This shaft carries a drive wheel of a mopping floor robot and links it to the last gear. Positions in mm run along the axis from the gearbox's inner face, positive into the gearbox.

- The wheel sits from -14 to -2, with its tread's middle at -9.5. It must come off from the -14 end.
- A plain bush of 6 bore lies from -1.4 to 2.6, and one of 4 bore from 11.4 to 14.4.
- The gear sits between the bushes, up to 11.25, and needs at least 7 of length.
- Radial load at the tread: 113 N, when someone leans on the robot.
- Torque between gear and wheel: 0.45 N m with the wheel jammed; normal speed 88 rpm.
- The shaft must not creep out toward the wheel.
- Damp floors, hair and dust.
- 120,000 a year.

Nearly everything here is round about one axis and both journals must run true, so I turn it from free-cutting steel bar, both journals in one chucking. Nickel plating keeps the damp off.

The shaft is 6 mm thick up to 11.25 and steps down to 4 mm for the far bush; the step also limits its travel that way. Against creeping toward the wheel, a 5 mm groove from 2.7 to 3.5 takes a standard E-clip, which bears on the first bush.

That groove is the weakest place. The load hangs 10.1 mm outside the first bush, so the far bush holds 113 x 10.1 / 12.3 = 93 N. At the groove that makes 93 x 10.2 = 950 N mm, or 77 MPa on 5 mm. With the jam's torque as well it is 83 MPa, still low for this steel.

Milled flats, 2.2 mm from the axis, carry the torque to wheel and gear. Both journals stay fully round. An M3 thread, 7 mm deep in the -14 end, holds the wheel.

The part in CadQuery (millimetres):

```python
"""Wheel axle. Along z, from the gearbox's inner face and positive into the gearbox."""

import cadquery as cq

LANE_B = (7.25, 11.25)
AXLE_D, AXLE_FLAT, AXLE_TIP_D, AXLE_IN = 6, 2.2, 4, -14

BUSH_Z = (-1.4, 2.6)
TIP_BUSH_Z = (11.4, 14.4)
CLIP_D, CLIP_GROOVE = 5, (2.7, 3.5)  # DIN 6799 5: it keeps the axle from working out toward the wheel
AXLE_FLATS, AXLE_CHAMFER = [(AXLE_IN, BUSH_Z[0] - 0.6), (CLIP_GROOVE[1], LANE_B[1])], 0.3
AXLE_TAP, AXLE_DRILL, AXLE_CORE = 7, 9, 2.5  # M3 for the wheel's screw

end, shoulder = TIP_BUSH_Z[1], LANE_B[1]
axle = (
    cq.Workplane("XY", origin=(0, 0, AXLE_IN))
    .circle(AXLE_D / 2)
    .extrude(shoulder - AXLE_IN)
    .faces("<Z or >Z")
    .edges()
    .chamfer(AXLE_CHAMFER)
    .faces(">Z")
    .workplane()
    .circle(AXLE_TIP_D / 2)
    .extrude(end - shoulder)
    .faces(">Z")
    .edges()
    .chamfer(AXLE_CHAMFER)
)

groove = (
    cq.Workplane("XY", origin=(0, 0, CLIP_GROOVE[0]))
    .circle(AXLE_D)
    .circle(CLIP_D / 2)
    .extrude(CLIP_GROOVE[1] - CLIP_GROOVE[0])
)
axle = axle.cut(groove)

for start, stop in AXLE_FLATS:
    flat = cq.Workplane("XY", origin=(AXLE_FLAT, 0, start)).box(
        AXLE_D - AXLE_FLAT, 2 * AXLE_D, stop - start, centered=(False, True, False)
    )
    axle = axle.cut(flat)

bottom = cq.Workplane("XY", origin=(0, 0, AXLE_IN))
axle = axle.cut(bottom.circle(3 / 2).extrude(AXLE_TAP))
axle = axle.cut(bottom.circle(AXLE_CORE / 2).extrude(AXLE_DRILL))

result = axle
```
